A pair of sports sunglasses needs its single wraparound lens, to filter category 3 with ultraviolet blocked to 400 nm, without visible power, and able to stay in the front when a cloth pushes from behind with 10 N. The front offers an upright cylindrical seat of 77.3 mm radius, reaching 67 mm to each side, and springy lips whose 45-degree flanks start 1.9 mm ahead of the seat and run back into grooves up to 1.6 mm deep; from the middle and the table, the brow lip's edge is 62.3 mm up at the middle and 59.2 mm up at 33 mm out, and the nose lip's edge is 35.5 mm up at the middle and 6.1 mm up at 21.5 mm out. Blocks at each side stand from 26.2 to 42.4 mm up, with inner edges 61.8 mm out at the bottom and 59.5 mm at the top, and 100,000 lenses are needed a year.

Clear optics at this volume point to smoke polycarbonate, moulded between polished faces and dipped in hard coat. The rear face follows the seat. A concentric front face would give about -0.10 dioptre across the lens; a 78 mm radius, centred 1 mm further forward, brings that to about -0.01. The lens thins from 1.7 mm to 1.2 mm at its ends.

Where the lips are grooved, the edge is bevelled at 45 degrees and up to 0.16 mm too large for the flanks, so that the lips stay sprung and the lens can't rattle. A 0.3 mm chamfer on the rear edge leads it in. Each end is notched round its block with 0.15 mm of play, and bevelled to run in under the overhang. Bare front edges are rounded to 0.4 mm.

The single gate sits on a sunk flat of the top edge, where the brow lip hides its remnant.

CAD program (CadQuery, mm):

```python
"""Shield."""

from math import cos, radians, sin, sqrt, tan
import cadquery as cq

RADIUS = 79
SHIELD = 1.7  # thickness in the middle
LENS_RADIUS = 78  # of its front face: it thins to 1.2 at the ends, which leaves it without power or prism
SHIELD_EDGE = 0.4  # radius of its bare front edges
SEAT = -SHIELD
BACK = -5.3  # rear of brow and lower lip
THROUGH = 50  # length of what passes through the whole front
OUTLINE = [(20, 63.2, 80), (47, 59.1, 60), (66.4, 48.2, 4), (67.2, 42, 20), (65.9, 6.4, 5), (51, 2.1, 60), (29.5, 0.3, 20),
           (15.8, 7.2, 12), (5.9, 33, 7)]
BROW = [(0, 62.3, 90, 3.5, 3.5, -0.1), (6, 62.3, 89, 3.4, 3.5, -0.1), (13, 62.1, 86, 3.4, 3.5, 0.35), (20, 61.4, 83, 3.5, 3.5, 0.9),
        (27, 60.4, 81, 3.5, 3.5, 1.3), (33, 59.2, 80, 3.5, 3.5, 1.3), (37.5, 58.2, 80, 3.4, 3.5, -0.1), (41, 57.4, 80, 3.3, 3.5, -0.1),
        (44.5, 57.3, 80, 2.4, 2.7, -0.1), (46, 57.9, 80, 1.2, 0.4, -0.1)]
LOWER_LIP = [(0, 35.7, -90, 4.6, 3, 0.25), (4, 35, -112, 4.5, 3, 0.25), (7.5, 32.3, -140, 4.2, 2.9, 0.25), (9.7, 28, -157, 3.8, 2.7, 0.3),
             (11.6, 22.8, -158, 3.6, 2.5, 0.5), (14, 16.8, -155, 3.6, 2.3, 0.9), (17, 10.9, -147, 3.6, 2.2, 1.3),
             (21.3, 5.8, -130, 3.5, 2.1, 1.3), (27, 3, -108, 3, 2, -0.1), (33, 2.4, -92, 2.5, 2, -0.1), (39, 2.7, -86, 2.7, 2, -0.1),
             (45, 3.3, -85, 2.5, 2, -0.1), (49, 3.6, -90, 2.2, 2, -0.1), (50.5, 3.4, -100, 1.3, 0.4, -0.1)]
NOSE, LEAD_IN = 0.2, 0.3  # out at which the flank meets the lip's edge, and the chamfer on the shield's rear edge
NIP = 0.12  # the shield is too large for the wedge by this share of the lap, so that the lips stay sprung
PLAY = 0.15  # of the shield round the side blocks; it has twice that past the lips' ends
GATE_X, GATE_Z, GATE_SLOPE = 21.5, 61.7, 5  # a flat behind the brow's lip sinks the shield's gate, so that its vestige clears the groove
BLOCK_ANGLE = 54
BLOCK = [(-5.6, 0.6, 4.4, 6.4, 26.9, 41.7), (-5, -0.7, 3.2, 7, 26.4, 42.2), (-2.2, -4.5, -0.6, 7.5, 26.2, 42.4),
         (0.1, -7.6, -3.7, 7.6, 26.3, 42.3), (0.9, -7.2, -3.2, 7.6, 26.4, 42.2), (1.8, -5.6, -1.8, 6.2, 27.3, 41.4)]
BLOCK_CORNER = 1.2
END_LAND = -1.4  # out at which the bevel on the shield's end begins


def wrap(x, z, out):
    """The point of the curved front that is seen at x, z."""
    return cq.Vector(x, RADIUS - sqrt((RADIUS + out) ** 2 - x * x), z)


def drum(out):
    """All that lies behind that face of the curved front."""
    return cq.Solid.makeCylinder(RADIUS + out, 110, cq.Vector(0, RADIUS, -20))


def both(half):
    """A symmetric outline from its left half."""
    return half + [(-x, *rest) for x, *rest in reversed(half)]


def rounded(corners):
    """A flat outline from its corners; the last number of each is its radius."""
    points, bends, edges = [cq.Vector(*c[:-1]) for c in corners], [], []
    for a, b, c, (*_, radius) in zip(points[-1:] + points, points, points[1:] + points[:1], corners):
        back, on = (a - b).normalized(), (c - b).normalized()
        reach = min(radius / tan(back.getAngle(on) / 2), 0.45 * (a - b).Length, 0.45 * (c - b).Length)
        bends.append((b + back * reach, -back, b + on * reach))
    for bend, following in zip(bends, bends[1:] + bends[:1]):
        edges.append(cq.Edge.makeTangentArc(*bend))
        edges.append(cq.Edge.makeLine(bend[2], following[0]))
    return cq.Wire.assembleEdges(edges)


def faired(rows):
    """Twice as many rows, eased onto a fair curve."""
    def mean(*some):
        return [sum(column) / len(some) for column in zip(*some)]

    mids = [mean(a, b) for a, b in zip(rows, rows[1:])]
    inner = [new for before, row, after in zip(mids, rows[1:], mids[1:]) for new in (mean(before, row, row, after), after)]
    return [rows[0], mids[0], *inner, rows[-1]]


def whole(rows):
    """The rows of a lip from end to end."""
    return faired([(-x, z, 2 * rows[0][2] - way, *rest) for x, z, way, *rest in rows[:0:-1]] + rows)


def lip(rows):
    """A bar along the shield's edge."""
    return cq.Solid.makeLoft([
        cq.Wire.makePolygon(
            [wrap(x + a * cos(radians(way)), z + a * sin(radians(way)), o) for a, o in edge_section(lap)], close=True)
        for x, z, way, *_, lap in whole(rows)])


def edge_section(lap):
    """What the shield gives up to a lip: lead-in, land and bevel. Its corners: across, out."""
    land = NOSE - lap + NIP * lap
    return [(lap, land), (lap - 2, land + 2), (4, land + 2), (4, SEAT - LEAD_IN), (lap - 1.4 * LEAD_IN, SEAT - LEAD_IN),
            (lap, SEAT + LEAD_IN)]


def blank():
    """The outline of the shield, with edges square to the curve."""
    outline = rounded([(x, -5, z, radius) for x, z, radius in both(OUTLINE)])
    prism = cq.Solid.extrudeLinear(outline, [], cq.Vector(0, THROUGH, 0))
    skin = cq.Workplane(obj=drum(0.01)).faces("%CYLINDER").val().intersect(prism)  # just proud of the shield's face
    return skin.Faces()[0].thicken(BACK - 1)


def block_section(out, top, bottom, end, z0, z1, grow=0):
    """A section of the side block, with its slanted inner edge, before it is turned to its place."""
    corners = [(bottom - grow, z0 - grow), (end, z0 - grow), (end, z1 + grow), (top - grow, z1 + grow)]
    return rounded([(u, -RADIUS - out, z, BLOCK_CORNER) for u, z in corners])


def notch_section(out):
    """A section of the shield's notch, which follows the block's inner face as far as the land."""
    (rear, *at_rear, end, z0, z1), (front, *at_front) = BLOCK[2:4]
    share = (max(out, END_LAND) - rear) / (front - rear)
    return block_section(out, *[u + (v - u) * share for u, v in zip(at_rear, at_front)], 2 * end, z0, z1, PLAY)


def make_shield():
    lens = cq.Solid.makeCylinder(LENS_RADIUS, 2 * RADIUS, cq.Vector(0, LENS_RADIUS, -THROUGH))
    shield = (
        cq.Workplane(obj=blank())
        .intersect(lens)
        .faces("%CYLINDER").faces("<Y").edges().fillet(SHIELD_EDGE)
        .cut(drum(SEAT))
    )
    for *rows, (x, *last) in (BROW, LOWER_LIP):  # bevelled along the lips, and cut back a little past their ends
        shield = shield.cut(lip([*rows, (x + 2 * PLAY, *last)]))

    notch = (
        cq.Workplane(obj=cq.Solid.makeLoft([notch_section(out) for out in (1, END_LAND, BACK)], True))
        .rotate((0, 0, 0), (0, 0, 1), BLOCK_ANGLE)
        .translate((0, RADIUS, 0))
    )
    shield = shield.cut(notch).cut(notch.mirror("YZ"))  # round the side blocks

    gate_flat = (
        cq.Workplane()
        .box(THROUGH, THROUGH, THROUGH, centered=(True, True, False))
        .rotate((0, 0, 0), (0, 1, 0), GATE_SLOPE)
        .translate((GATE_X, 0, GATE_Z))
    )
    return shield.cut(gate_flat)


result = make_shield()
```
